Inside a camera's round housing, the zoom unit needs a support that holds it true to the housing's axis. Datum is that axis, at the height of the camera's mounting screw; y points to the back.

The zoom unit's flat back lies at y = 27 and is 38 mm wide, from height -33 to +39. It has M2.5 threads, 5 mm deep, at x ±13 and heights -20 and +12. Two 3 mm peg holes, 4 mm deep, lie at x = 0, heights -24 and +16. The housing's bore is 72 mm. Two M4 screws come through its rear wall at heights -14 and +6, and reach 7 mm inside the bore.

The unit weighs 0.28 kg. When the gantry hits its end stops it sees up to 100 m/s², so 28 N. The whole assembly is lowered in from above with the zoom unit already on it. We make 100 a year.

The space between a flat at 27 mm and a bore of 36 mm radius is a segment 9 mm deep, and I fill it with one solid piece. Its round back beds in the bore and its flat carries the zoom unit. Both are milled in one pass from 6061, so the unit lies parallel to the axis with no shims. It sits inside the housing and stays uncoated.

At 40 mm wide the edges are still 2.9 mm thick. It is 50 mm high, from -29 to +21, which takes in all the screws and pegs.

The four M2.5 screws sit in 5.3 mm counterbores that leave 2.5 mm under their heads, so nothing stands out of the round back. Two pressed pegs, 40 mm apart, locate the unit, and the screws only clamp. The two M4 threads lie between the pegs on the centre line. They pull the back into the bore, and 7 mm of thread is plenty for 28 N.

The part in build123d (millimetres):

```python
"""Chassis."""

from build123d import *

TUBE_BORE = 72
CASE_BORE = 5.3
ZOOM_D = 54
ZOOM_SCREWS = [(x, z) for x in (-13, 13) for z in (-20, 12)]
ZOOM_PINS = (-24, 16)
CHASSIS_W = 40
CHASSIS_Z = -29
CHASSIS_TOP = 21
CHASSIS_SEAT = 2.5
CHASSIS_SCREWS = (-14, 6)
CLEAR = {2: 2.4, 2.5: 2.9, 3: 3.4, 4: 4.5, 5: 5.5, 6: 6.6}
PRESS = 0.02
PEG_D = 3
DOWN = (Align.CENTER, Align.CENTER, Align.MAX)
Y = Vector(0, 1, 0)


def facing(at, way, along=None):
    """The place at a point whose z looks out along way."""
    return Plane(origin=at, x_dir=along, z_dir=way).location


def hole(d, depth):
    Cylinder(d / 2, depth, align=DOWN, mode=Mode.SUBTRACT)


def chassis_outline():
    """The block's back lies on the flat, and the round is the tube's bore."""
    with BuildSketch() as outline:
        Circle(TUBE_BORE / 2)
        with Locations((0, ZOOM_D / 2)):
            Rectangle(CHASSIS_W, TUBE_BORE, align=(Align.CENTER, Align.MIN), mode=Mode.INTERSECT)
    return outline.sketch


flat, t = ZOOM_D / 2, (TUBE_BORE - ZOOM_D) / 2
with BuildPart() as chassis:
    extrude(Pos(0, 0, CHASSIS_Z) * chassis_outline(), amount=CHASSIS_TOP - CHASSIS_Z)
    with Locations(*[facing((x, flat + t, z), Y) for x, z in ZOOM_SCREWS]):
        hole(CLEAR[2.5], t)
        hole(CASE_BORE, t - CHASSIS_SEAT)
    for d, heights in ((4, CHASSIS_SCREWS), (PEG_D - PRESS, ZOOM_PINS)):
        with Locations(*[facing((0, flat, z), -Y) for z in heights]):
            hole(d, t)

result = chassis.part
```
